We need the eye that hangs a small rope hoist's upper block from a hook or bolt up to 16 mm thick. The same piece goes on the lower block, where a 12.7 mm pin passes through it between fork ears 28 mm apart.

It must turn all round in the block's neck, which closes on it in two halves. Take the bearing seat as datum. Below it is a 17.5 mm round chamber, 6.5 mm deep; above it an 11.5 mm hole, 9 mm long. Two lugs of 6 mm radius stand beside the hole, centred 13.5 mm off the axis and 7 mm above the seat.

Hauling puts 1,350 N on it, and the overload test 2,000 N at rest, after which it may not stay bent. It works outdoors with a drop of oil. We need 10,000 a year.

Ring, shank and head come as one ductile iron sand casting, parted in the plane of the ring, so there is no weld or thread in the load path. It is tumbled and painted.

The head is 16 mm across and 4.5 mm high, the shank 10 mm. Both have 0.75 mm of play all round, so cast surfaces can turn without machining. The shank sees 2,000 / 78.5 = 25 MPa. The thicker stem starts 10.5 mm above the seat, 1.5 mm clear of the neck, and at 13.5 mm across it passes between the lugs.

The ring has a 20 mm opening and a round 7.5 mm section, so a hook or pin can rock without meeting an edge. A simple ring sum gives 0.318 × 2,000 × 13.75 / 41.4 = 211 MPa. It ignores the curvature, and common ductile iron yields near 250 MPa, so the overload test has to confirm this section. The stem flares into the ring to avoid a notch.

The model, in FreeCAD:

```python
"""Swivel eye. Y runs up the shank toward the ring; the brief's datum, the bearing seat, is at Y = 33."""

import math

import FreeCAD as App
import Part
from FreeCAD import Vector

PLAY = 0.75
NECK_TOP = 42
EYE_Y, EYE_D, EYE_T, EYE_NECK = 69, 35, 7.5, 13.5
EYE_FLARE = [(47.5, EYE_NECK, EYE_NECK), (50, 15, 13), (54, 20, 10.5), (58, 26.5, 4.5)]  # Y, width, thickness
SHANK_D, HEAD_D, HEAD_H, SEAT_Y = 10, 16, 4.5, 33
ROUND = 0.7

foot, collar, throat = SEAT_Y - HEAD_H, NECK_TOP + 2 * PLAY, EYE_FLARE[0][0]
side = [(HEAD_D / 2, foot + 0.5), (HEAD_D / 2, SEAT_Y), (SHANK_D / 2, SEAT_Y), (SHANK_D / 2, collar), (EYE_NECK / 2, collar)]
outline = [Vector(x, y, 0) for x, y in [(0, foot), *side, (EYE_NECK / 2, throat)]]

# Every corner of the side is rounded
edges = []
last = outline[0]
for before, corner, after in zip(outline, outline[1:], outline[2:]):
    back = (before - corner).normalize()
    ahead = (after - corner).normalize()
    half = back.getAngle(ahead) / 2
    setback = ROUND / math.tan(half)
    start = corner + back * setback
    middle = corner + (back + ahead).normalize() * (ROUND / math.sin(half) - ROUND)
    end = corner + ahead * setback
    edges.append(Part.LineSegment(last, start).toShape())
    edges.append(Part.Arc(start, middle, end).toShape())
    last = end
edges += Part.makePolygon([last, outline[-1], Vector(0, throat, 0), outline[0]]).Edges
stem = Part.Face(Part.Wire(edges))
eye = stem.revolve(Vector(0, 0, 0), Vector(0, 1, 0), 360)

sections = [
    Part.Wire(Part.Ellipse(Vector(wide / 2, y, 0), Vector(0, y, thick / 2), Vector(0, y, 0)).toShape())
    for y, wide, thick in EYE_FLARE
]
flare = Part.makeLoft(sections, True, False, False, 8)

ring = Part.makeTorus((EYE_D - EYE_T) / 2, EYE_T / 2, Vector(0, EYE_Y, 0), Vector(0, 0, 1))

result = eye.fuse(flare).fuse(ring).removeSplitter()
Part.show(result)
```
